Round the recessed control panel of a benchtop coater, 360 mm wide and 170 high, the cabinet needs a stiff border with closed corners and no sharp edge, since hands touch it daily. Measured back from the border's front face and up from its lower edge, the 339 × 139 mm panel lies 10 mm back, centred 90 mm up, and must come out forwards; the 1.5 mm sheet cover over top and sides, with 2.5 mm outside corners, ends 2.5 mm back and is to run flush into the border. A floor tray, 356.2 mm wide over its side rims, has a front rim 330 mm wide; all three rims are 14 high and end 5 mm back, and border and cover are lowered over them together; 200 a year are needed, for indoor use.

Closed corners decide the process. A folded frame would leave all four open, to be filled and dressed by hand, so I cut the frame whole from 10 mm S235 plate by laser and mill its steps and edges.

The opening is 340 × 140 mm, which leaves 0.5 mm round the panel. Head and jambs are 10 mm wide and the sill is 20 mm high. All front edges have a 2 mm radius for the hands.

At top and sides a rebate 1.7 mm deep takes the 1.5 mm cover with 0.2 mm of play. It stops 2.5 mm behind the front, so the sheet butts against a solid lip, and the welded seam can be ground flush before powder coating.

Behind the sill and the jambs' feet I mill away 5.5 mm over the lowest 14.5 mm. That clears the tray's rims by 0.5 mm in both directions; a full sill would land on them.

The part in CadQuery (millimetres):

```python
"""Front frame. Head, jambs and sill round the recessed panel, with all front edges rounded.

The back lies at z = 0 and the front face at z = 10; y runs up from the lower edge.
"""

import cadquery as cq

WIDTH, DEPTH, HEIGHT = 360, 300, 170
SHEET = 1.5
FRAME, SILL_H, RECESS, CORNER_R, FRAME_ROUND = 10, 20, 10, 2.5, 2
FRAME_LIP, FRAME_PLAY = 2.5, 0.2  # the cover lies in a rebate behind the frame's rounded edge
SETTING_PLAY = 0.5
TRAY_L = 290
TRAY_H = 14
SILL_STEP_H, SILL_STEP_T = TRAY_H + SETTING_PLAY, RECESS - (DEPTH - TRAY_L) / 2 + SETTING_PLAY  # room for the tray behind the sill
OPENING_W, OPENING_H = WIDTH - 2 * FRAME, HEIGHT - FRAME - SILL_H


def cabinet_block(thickness, inset=0):
    """The cabinet from the front, less the inset at its top and sides."""
    return (
        cq.Workplane("XY")
        .box(WIDTH - 2 * inset, HEIGHT - inset, thickness, centered=(True, False, False))
        .edges("|Z and >Y")
        .fillet(CORNER_R - inset)
    )


opening = (
    cq.Workplane("XY")
    .center(0, SILL_H + OPENING_H / 2)
    .rect(OPENING_W, OPENING_H)
    .extrude(RECESS)
    .edges("|Z")
    .fillet(CORNER_R)
)

# cut whole from plate, since the brake leaves the corners of a folded frame open
frame = cabinet_block(RECESS).cut(opening).faces(">Z").edges().fillet(FRAME_ROUND)

# rebate for the cover
rebate = (
    cq.Workplane("XY")
    .box(2 * WIDTH, 2 * HEIGHT, RECESS - FRAME_LIP, centered=(True, False, False))
    .cut(cabinet_block(RECESS - FRAME_LIP, SHEET + FRAME_PLAY))
)
sill_step = cq.Workplane("XY").box(WIDTH, 2 * SILL_STEP_H, SILL_STEP_T, centered=(True, True, False))

result = frame.cut(rebate).cut(sill_step)
```
